- Job: front left corner column of a packing cell. It also leads conveyor cables down to the base.
- Datum: centre of the foot; x right, y back, z up. The top is at z 1660.
- Rails 80 high meet the right and rear faces at z 85 to 165 and 1190 to 1270. A roof beam laps the rear face from z 1460 up, and a brace lies on that face from z 903 to 1083. A 3 mm side sheet covers the left face.
- A foot block fills the lower end, held by one M8 screw per face at z 23.
- An electrical cabinet hangs on the front face by M6 screws at x 29, z 1300, 1520 and 1620.
- Five cables enter the right face at z 1340 and leave the rear face at z 64, each time through a 34 mm grommet.
- Load: 2.4 kN when the 480 kg cell rocks on two feet. A fast robot under the roof shakes the frame sideways.
- 120 a year.

Strength does not size this post. At the cable holes about 800 mm² of steel is left, so 2.4 kN gives 3 MPa. Sway under the robot does: an 80 x 80 x 3 tube has about two and a half times the bending stiffness of a 60 x 60 x 3 one, and its 74 mm bore takes both the foot block and the cables.

It is S235 box tube, sawn square to 1660. Rails, beam and side sheet are welded to its flat faces, so the ends need no shaping. The fixing holes are drilled after welding, so they follow the frame as it really lies. The program draws the tube as sawn, with no holes: seven of 9 mm, for the foot and the cabinet, and two of 34 mm, for the cables, must still be drilled in the welded frame.

A 3 mm wall holds only three turns of an M6 thread. The cabinet's three holes are therefore 9 mm, for blind rivet nuts. The foot screws pass through 9 mm clearance holes into the block. The two 34 mm cable holes are on different faces and far apart, so they never weaken the same section.

CAD program (build123d, mm):

```python
"""Front left post, as sawn. Its holes are drilled after welding, and are not drawn here."""

from collections import defaultdict
from build123d import *

X, Y, Z = Vector(1, 0, 0), Vector(0, 1, 0), Vector(0, 0, 1)
CUT = Mode.SUBTRACT
WIDTH, DEPTH, TOP = 1584, 1180, 1740
TUBE, WALL, TUBE_R = 80, 3, 5
SKIN = 3
LIP_STAND = 15
OUT_X, OUT_Y = WIDTH / 2 - SKIN, DEPTH / 2 - LIP_STAND  # outer faces of the posts
IN_X, IN_Y = OUT_X - TUBE, OUT_Y - TUBE
POST_FOOT = 80
BEAM_H, EAVE_H = 200, 50
BEAM_Y = IN_Y - TUBE  # inner faces of the two roof beams
CUP_BAR = 30
CUP_BAR_WALL = 2
CUP_BAR_L = 180
FLAP_BAR = 25
FLAP_BAR_WALL = 3
FLAP_BAR_L = 502
PITCH = {3: 0.5, 4: 0.7, 5: 0.8, 6: 1, 8: 1.25, 10: 1.5, 12: 1.75, 16: 2}
HOLES = defaultdict(list)  # by piece; empty here, so the tube stays plain


def spot(origin, z=Z, x=None):
    """A place: an origin, and the ways in which the piece's z and x point."""
    z = Vector(z).normalized()
    return Plane(Vector(origin), x_dir=x or (Y if abs(z.X) > 0.9 else X), z_dir=z).location


def rounded(*corners):
    """A sketch from corners (x, y) or (x, y, radius)."""
    with BuildSketch() as sketch:
        Polygon(*[c[:2] for c in corners], align=None)
        for x, y, *radius in corners:
            if radius and radius[0]:
                fillet(sketch.vertices().sort_by_distance((x, y, 0))[0], radius[0])
    return sketch.sketch


def panel(x0, x1, y0, y1, r=0):
    return rounded((x0, y0, r), (x1, y0, r), (x1, y1, r), (x0, y1, r))


def slab(sketch, z0, z1, mode=Mode.ADD, at=Location()):
    """Extrudes a sketch from z0 to z1."""
    extrude(at * Pos(0, 0, z0) * sketch, amount=z1 - z0, dir=Plane(at).z_dir, mode=mode)


def spun(points, at=Location()):
    """The solid of revolution about z of a half section (r, z)."""
    return Solid.revolve(Face(Wire.make_polygon([(r, 0, z) for r, z in points])), 360, Axis.Z).moved(at)


def drill(piece):
    """Cuts the holes listed for this piece in HOLES; with none listed, it cuts nothing."""
    tools = []
    for h in HOLES[piece]:
        r, end, side = h.d / 2, h.depth, [(h.d / 2, 0)]
        if h.sink:
            side = [(h.sink / 2, 0), (r, h.sink / 2 - r)]
        if h.kind == "tap":
            side += [(r, end), (r - PITCH[h.d] / 2, end)]
            r, end = r - PITCH[h.d] / 2, end + 2 * PITCH[h.d]
        tools.append(spun([(0, 0), *side, (r, end), (0, end + 0.6 * r)], spot(h.at, h.along)))
    if tools:
        add(tools, mode=CUT, clean=False)


BOX_TUBES = {  # width, height, wall, corner radius, length
    **{f"{where} post": (TUBE, TUBE, WALL, TUBE_R, TOP - POST_FOOT) for where in ("Front left", "Front right", "Rear left", "Rear right")},
    **{name: (TUBE, TUBE, WALL, TUBE_R, 2 * IN_X) for name in ("Base rail", "Front rail", "Rear rail")},
    "Side rail": (TUBE, TUBE, WALL, TUBE_R, 2 * IN_Y),
    "Front beam": (TUBE, BEAM_H, WALL, TUBE_R, 2 * OUT_X),
    "Rear beam": (TUBE, BEAM_H, WALL, TUBE_R, 2 * OUT_X),
    "Eave rail": (TUBE, EAVE_H, WALL, TUBE_R, 2 * BEAM_Y),
    "Bearer": (TUBE, TUBE, WALL, TUBE_R, 2 * BEAM_Y),
    "Cup bar": (CUP_BAR, CUP_BAR, CUP_BAR_WALL, 0, CUP_BAR_L),
    "Flap bar": (FLAP_BAR, FLAP_BAR, FLAP_BAR_WALL, 0, FLAP_BAR_L),
}
name = "Front left post"

w, h, wall, r, length = BOX_TUBES[name]
with BuildPart() as tube:
    slab(panel(-w / 2, w / 2, -h / 2, h / 2, r), 0, length)
    slab(panel(wall - w / 2, w / 2 - wall, wall - h / 2, h / 2 - wall, max(r - wall, 0)), 0, length, CUT)
    drill(name)

result = tube.part
```
